- Sealed junction under a crawler's deck: the tether and an ultrasonic probe's lead plug into it.
- Datum: middle of its top face, against the deck; y rearward, z up.
- Deck: 6 mm plate that can be tapped, with a 22 mm wire hole at y −4 leading to the electronics.
- Tether socket, facing rearward: spigot 15.9 mm across and 8 mm long with its own O-ring; flange 24.5 mm square, with 3.2 mm holes on a 19 mm square.
- Probe socket, facing forward: M12 × 1.5, thread 8 mm long, seals on its flange. Its leads are joined to the tether socket's by hand inside the block.
- The tether's pull is taken elsewhere; only plugging forces arrive here.
- Room: magnet housings at x ±50; the steel is 71 mm below.
- Rain and spray. 40 a year.

Two connectors meet here and their wires turn upward, so the block is in effect a sealed elbow. I mill it from 6061, 38 × 40 mm and 25 mm high, just enough for the 24.5 mm flange.

A 22 mm well, 22 mm deep, lines up with the deck's hole and leaves a 3 mm floor. It is open at the top, so the probe's leads can be plugged together before the block goes up. A face groove round it takes a 25 × 1.5 mm O-ring against the deck.

Both connectors lie on one line at half height. A 16 mm bore enters from the rear, with four M3 threads round it, and an M12 hole from the front. Both run into the well. With plugging forces only, strength decides nothing. Four M4 screws pass up through the corners, outside the O-ring, so they need no seals.

CAD program (FreeCAD, mm):

```python
"""Tether block. Takes the tether's flanged socket and the probe's, whose leads are plugged together in its open top; the rest rise into the box"""

import FreeCAD as App
import Part
from FreeCAD import Vector

UP = Vector(0, 0, 1)
BACK = Vector(0, 1, 0)
FRONT = Vector(0, -1, 0)
SIDES = (-1, 1)
G18 = 9.73  # ISO 228 G1/8 pipe thread
PITCH = {2: 0.4, 2.5: 0.45, 3: 0.5, 4: 0.7, 5: 0.8, 6: 1, G18: 0.907, 12: 1.5, 16: 1.5, 20: 1.5}
CLEARANCE = {2: 2.4, 2.5: 2.9, 3: 3.4, 4: 4.5, 5: 5.5}  # ISO 273, medium
LEAD = 0.3  # lead-in of bores and shaft ends
CORD, GROOVE_W, GROOVE_H = 1.5, 2, 1.15  # static O-rings, squeezed 23 %
GLAND = 12
BOX_X = -16.5
BOX_Y = 134
RISER = (-BOX_X, 18)
RISER_D = 22
RISER_SEAL = 25
TETHER_Y = 156
TETHER_W = 38
TETHER_L = 40
TETHER_H = 25
TETHER_BORE = 16
TETHER_SCREWS = [(a * 14.5, b * 15) for a in SIDES for b in SIDES]
TETHER_RISER = BOX_Y + RISER[1] - TETHER_Y
TETHER_FLANGE_HOLES = [(a * 9.5, b * 9.5) for a in SIDES for b in SIDES]


def at(points, z):
    return [(x, y, z) for x, y in points]


def hole(shape, points, out, d, depth, lead=0):
    for p in points:
        shape = shape.cut(Part.makeCylinder(d / 2, depth, Vector(*p), out * -1))
        if lead:
            shape = shape.cut(Part.makeCone(d / 2 + lead, d / 2, lead, Vector(*p), out * -1))
    return shape


def tapped(shape, points, out, size, depth):
    """A blind thread, and its tap drill two pitches further."""
    shape = hole(shape, points, out, size, depth)
    return hole(shape, points, out, tap_drill(size), depth + 2 * PITCH[size])


def tap_drill(size):
    return round((size - PITCH[size]) * 20) / 20


def ring_groove(shape, centre, out, bore):
    """Face groove for an O-ring of that bore."""
    outer = Part.makeCylinder((bore + CORD + GROOVE_W) / 2, GROOVE_H, Vector(*centre), out * -1)
    inner = Part.makeCylinder((bore + CORD - GROOVE_W) / 2, GROOVE_H, Vector(*centre), out * -1)
    return shape.cut(outer.cut(inner))


block = Part.makeBox(TETHER_W, TETHER_L, TETHER_H, Vector(-TETHER_W / 2, -TETHER_L / 2, -TETHER_H))
block = block.makeFillet(3, [e for e in block.Edges if e.BoundBox.ZLength > TETHER_H / 2])
block = hole(block, [(0, TETHER_RISER, 0)], UP, RISER_D, TETHER_H - 3)
block = ring_groove(block, (0, TETHER_RISER, 0), UP, RISER_SEAL)
block = hole(block, [(0, -TETHER_L / 2, -TETHER_H / 2)], FRONT, GLAND, TETHER_L / 2 + TETHER_RISER)
block = hole(block, [(0, TETHER_L / 2, -TETHER_H / 2)], BACK, TETHER_BORE, TETHER_L / 2 - TETHER_RISER, LEAD)
block = tapped(block, [(x, TETHER_L / 2, z - TETHER_H / 2) for x, z in TETHER_FLANGE_HOLES], BACK, 3, 6.5)
block = hole(block, at(TETHER_SCREWS, 0), UP, CLEARANCE[4], TETHER_H)

result = block.removeSplitter()
Part.show(result)
```
